The rotating tool flange of a welding robot hangs in two angular-contact bearings. This nut holds the flange up and clamps the upper bearing's inner ring.

Zero is the bearing's upper face, up positive. The flange is hollow and has an M50 × 1 thread from 1 to 11 mm, where it ends. The bearing is 50 × 65 × 7 mm; its inner ring reaches about 55 mm diameter, and the outer ring stands still. It sits in a 65 mm bore whose mouth is at 1 mm. From 3 mm up, a rubber boot with a 55 mm bore must grip the nut and turn with it.

Between the two inner rings lie a gear's hub and a shim, which is picked so that the bearings have 150 N of preload once the nut is fully tight. The hanging load is 40 N. Spatter falls from above and must not reach the bearing. The nut has to be tightened from above or from the side. 1,000 a year.

Strength is no issue: even 5 kN of tightening would press the nut's 50 to 55 mm face with only 12 MPa. So the neighbours set the shape. The nut is turned from 42CrMo4 tube, 11 mm high, with its thread over the full height of the flange's thread.

Only a 55 mm collar, 0.5 mm high, touches the bearing, so the nut presses on the inner ring and stays off the standing one. Above it a rim widens to 64.4 mm. It dips half a millimetre into the 65 mm bore with a 0.3 mm gap all round, and so shields the bearing from spatter without touching.

From 3 mm up the nut is a plain 58 mm barrel. The boot's 55 mm bore stretches over it and grips. A hexagon would leave gaps under the rubber, so I use two opposite 3.2 mm holes in the barrel for a pin spanner. They are 2.5 mm deep, stop 1.5 mm short of the thread and disappear under the boot. The nut is tightened until the inner rings sit hard on hub and shim, and thread locker keeps it there.

The model, in FreeCAD:

```python
"""Flange nut, right way up. Heights count from the wrist joint's axis; the bearing's upper face, the brief's zero, is at -158."""

import FreeCAD as App
import Part
from FreeCAD import Vector

LEAD = 0.5  # lead-in chamfer
WRIST_TOP = -157
THIN_BEARING = (50, 65, 7)
UPPER_BEARING = -165


def bore(d, mouth, floor, height):
    """A drill along X, from its mouth to its floor."""
    return Part.makeCylinder(d / 2, abs(floor - mouth), Vector(mouth, 0, height), Vector(floor - mouth, 0, 0))


def turn(profile):
    """Revolves a profile of (diameter, height) about the Z axis."""
    points = [Vector(d / 2, 0, z) for d, z in profile]
    face = Part.Face(Part.makePolygon(points + points[:1]))
    return face.revolve(Vector(0, 0, 0), Vector(0, 0, 1), 360)


NUT_FACE = UPPER_BEARING + THIN_BEARING[2]
NUT_TOP = -147
SPANNER_HEIGHT = NUT_TOP - 3.5
FLANGE_NUT = [(50, NUT_FACE), (55, NUT_FACE), (55, NUT_FACE + 0.5), (64.4, NUT_FACE + 0.5), (64.4, WRIST_TOP + 2), (58, WRIST_TOP + 2), (58, NUT_TOP - LEAD),
              (57, NUT_TOP), (50, NUT_TOP)]  # M50 x 1; its rim keeps spatter off the bearing

nut = turn(FLANGE_NUT)
for side in (-1, 1):
    nut = nut.cut(bore(3.2, side * 30, side * 26.5, SPANNER_HEIGHT))  # for a pin spanner

result = nut
Part.show(result)
```
